We need a piece that gathers the air of four small pumps and feeds it to one selector valve, which it also carries. Pressure is at most 0.1 MPa, free flow 48 l/min.

Pumps: their nozzles are 6 mm across and 8 mm long, in one row at 47 mm pitch, all pointing forward. Each wears a silicone sleeve, 8.5 mm outside and 7 mm long. Keep 2 mm off the pump faces.

Valve: base 52 × 22 mm, on the side away from the pumps, centred on the row. It seals by an O-ring of 9 mm outside diameter around a 5 mm port. Two M3 × 25 screws, 44 mm apart, pass through its 20 mm body.

Tray: a flat face 14 mm to the inner side of the nozzle axes, with M3 threads 94 mm apart, 19.5 mm ahead of the pump faces.

Four a year, for indoor use.

A 22 mm square bar is as wide as the valve's base and offers flat faces for valve, pumps and tray. The base is centred on the nozzle axes, so it overhangs the bar's outer edge by 3 mm; the O-ring still lies wholly on the bar. I saw it from 6061-T6 to 173 mm, which leaves 16 mm beyond the end nozzles.

An 8.5 mm bore, drilled from both ends, brings the air of two pumps from each side to the outlet in the middle: 24 l/min, or 400,000/57 = 7 m/s. The ends are tapped M10 for plugs; the thread stops before the first nozzle seat.

The bore lies off centre, 8 mm from the pumps' face and 14 mm from the valve's. That gives the valve's screws depth: their holes are tapped 6 and drilled 8 mm, and still end 1.75 mm short of the bore. The screws take 5 mm.

Nozzle seats are reamed to 8 mm, which squeezes the sleeve's 1.25 mm wall to 1.0, a fifth. A 0.8 mm lead-in keeps the sleeves from being cut. Two 3.4 mm cross holes for the tray's screws pass in front of the bore.

The model, in FreeCAD:

```python
"""Air rail. Collects the air of four pumps, and is the base of the selector valve

Origin on the bore's axis, at the middle of the row of nozzles, whose axes lie at y = 0. x points back to the pumps, whose faces lie at x = 10;
y points outward, away from the tray; z runs up the row. PUMP_ZS are heights on the leg's frame; only their pitch counts here.
"""

import FreeCAD as App
import Part
from FreeCAD import Vector

CLEAR = {3: 3.4, 4: 4.5, 5: 5.5, 6: 6.6}
TAP_DRILL = {3: 2.5, 4: 3.3, 5: 4.2, 6: 5, 10: 8.5}
PUMP_ZS = [-158 - 47 * k for k in range(4)]
SEAL_SEAT = 8
RAIL_LEAD_IN = 0.8
RAIL_W, RAIL_WALL, RAIL_OVER, RAIL_PLUG_DEPTH, RAIL_SCREWS = 22, 8, 16, 10.5, [(-9.5, -47), (-9.5, 47)]
RAIL_OUTLET_D, RAIL_THREAD, RAIL_DRILLED = 5, 6, 8  # under the selector valve; its screws' holes end short of the bore
SELECTOR_SCREWS = (-22, 22)
INLET_DEPTH = 14


def holes(normal, d, *spots, reach):
    """Holes square to a plane; reach limits them to so far on either side of it."""
    return [Part.makeCylinder(d / 2, 2 * reach, p - normal * reach, normal) for p in spots]


def mouths(normal, d, *spots, wide):
    """Lead-in chamfers on holes in the face that the spots lie on."""
    return [Part.makeCone(d / 2 + wide, d / 2 - wide, 2 * wide, p, normal * -1) for p in spots]


def drilled(normal, d, deep, *spots):
    """Blind holes into the face that the spots lie on; deep is measured to the drill's point."""
    inward = normal * -1
    straight = deep - 0.3 * d
    cutters = []
    for p in spots:
        cutters.append(Part.makeCylinder(d / 2, straight, p, inward))
        cutters.append(Part.makeCone(d / 2, 0, 0.3 * d, p + inward * straight, inward))
    return cutters


def up_the_bar(x, offsets=(0,)):
    return [Vector(x, 0, z) for z in offsets]


X, Y, Z = Vector(1, 0, 0), Vector(0, 1, 0), Vector(0, 0, 1)
RAIL_L, RAIL_Z = PUMP_ZS[0] - PUMP_ZS[-1] + 2 * RAIL_OVER, (PUMP_ZS[0] + PUMP_ZS[-1]) / 2
RAIL_PORTS = [z - RAIL_Z for z in PUMP_ZS]

front = RAIL_WALL - RAIL_W
part = Part.makeBox(RAIL_W, RAIL_W, RAIL_L, Vector(front, front, -RAIL_L / 2))

cutters = holes(Z, TAP_DRILL[10], Vector(0, 0, 0), reach=RAIL_L)
cutters += holes(Z, 10, *up_the_bar(0, (-RAIL_L / 2, RAIL_L / 2)), reach=RAIL_PLUG_DEPTH)
cutters += holes(X, SEAL_SEAT, *up_the_bar(RAIL_WALL, RAIL_PORTS), reach=RAIL_WALL)
cutters += mouths(X, SEAL_SEAT, *up_the_bar(RAIL_WALL, RAIL_PORTS), wide=RAIL_LEAD_IN)
cutters += drilled(-X, RAIL_OUTLET_D, INLET_DEPTH, *up_the_bar(front))
cutters += holes(-X, 3, *up_the_bar(front, SELECTOR_SCREWS), reach=RAIL_THREAD)
cutters += drilled(-X, TAP_DRILL[3], RAIL_DRILLED, *up_the_bar(front, SELECTOR_SCREWS))
cutters += holes(Y, CLEAR[3], *[Vector(x, 0, z) for x, z in RAIL_SCREWS], reach=RAIL_W)

for cutter in cutters:
    part = part.cut(cutter)

result = part.removeSplitter()
Part.show(result)
```
